Three pillars hold the deck of a small slide system above an instrument's cast base. A linkage moves between them, and the deck also serves as its end stop.

- Base: machined pad with an M6 thread right through the floor, which is 8 mm thick there
- Deck: 8 mm plate, its underside 70 mm above the pad, with 5.5 mm holes for M5 x 16 screws from above
- Fourth corner of the deck: screwed to a block on the cabinet's front rail, level with the pillars' tops
- All three must be of one height, or the deck is twisted and the slides bind
- Sideways load at the deck: 240 N in all, 80 N on each pillar; the deck keeps the tops from tilting
- Fitted by hand from above, with a spanner
- 300 a year, indoors

One turned piece does the whole job: a 10 mm round of 6061, 70 mm long, with an M6 stud below and an M5 hole 13 mm deep above. The screw enters by 8 mm, so it never bottoms.

As the deck keeps the top upright, 80 N bends the pillar in an S with 80 x 35 = 2,800 N mm at each end. In the full round that is 29 MPa. At the foot the shoulder has to stay closed, so that the thin stud isn't bent. Between the 6 mm thread and two flats, 8 mm across, its face has 42 mm² and, towards a corner of the flats, a section modulus of 60 mm³. So the stud must pull with 2,800 x 42 / 60 = 1,960 N. That is 129 MPa in its 4.4 mm undercut, about half the yield strength of 6061-T6, and is reached with a spanner at about 2.4 N m.

The flats are 12 mm high, at the foot, where a thin spanner reaches them. The undercut lets the shoulder sit flat on the pad, and the distance from shoulder to top is the one length that has to match across a set.

The model, in CadQuery:

```python
"""Deck pillar."""

import cadquery as cq

SIDES = (-1, 1)
RELIEF = {3: (2.2, 1.2), 4: (2.9, 1.5), 5: (3.7, 2), 6: (4.4, 2), 8: (6.9, 1.5)}  # thread undercuts: diameter, width
PAD_Z = 9
DECK_Z = 79
PILLAR_SIZES = (10, 6, 8, 5, 13)  # d, stud, stud_length, tap, tap_depth
PILLAR_FLATS = (8, 12)


def relief(size, shoulder):
    """The undercut of a thread that lies below a shoulder on the z axis."""
    neck, width = RELIEF[size]
    return (
        cq.Workplane("XY", origin=(0, 0, shoulder))
        .circle(size / 2)
        .circle(neck / 2)
        .extrude(-width)
    )


def spanner_flats(size, length, end, way):
    """Two flats on a round piece, from a height on the z axis, upwards or downwards."""
    return (
        cq.Workplane("XY", origin=(0, 0, end))
        .pushPoints([(side * size * 3 / 4, 0) for side in SIDES])
        .rect(size / 2, 2 * size)
        .extrude(way * length)
    )


def make_pillar(height, d, stud, stud_length, tap, tap_depth):
    """A round spacer with a stud below and a tapped hole above."""
    return (
        cq.Workplane("XY")
        .circle(d / 2)
        .extrude(height)
        .union(cq.Workplane("XY").circle(stud / 2).extrude(-stud_length))
        .faces("<Z or >Z")
        .edges()
        .chamfer(stud / 8)
        .cut(relief(stud, 0))
        .cut(cq.Workplane("XY", origin=(0, 0, height)).circle(tap / 2).extrude(-tap_depth))
    )


pillar = make_pillar(DECK_Z - PAD_Z, *PILLAR_SIZES)
result = pillar.cut(spanner_flats(*PILLAR_FLATS, 0, 1))
```
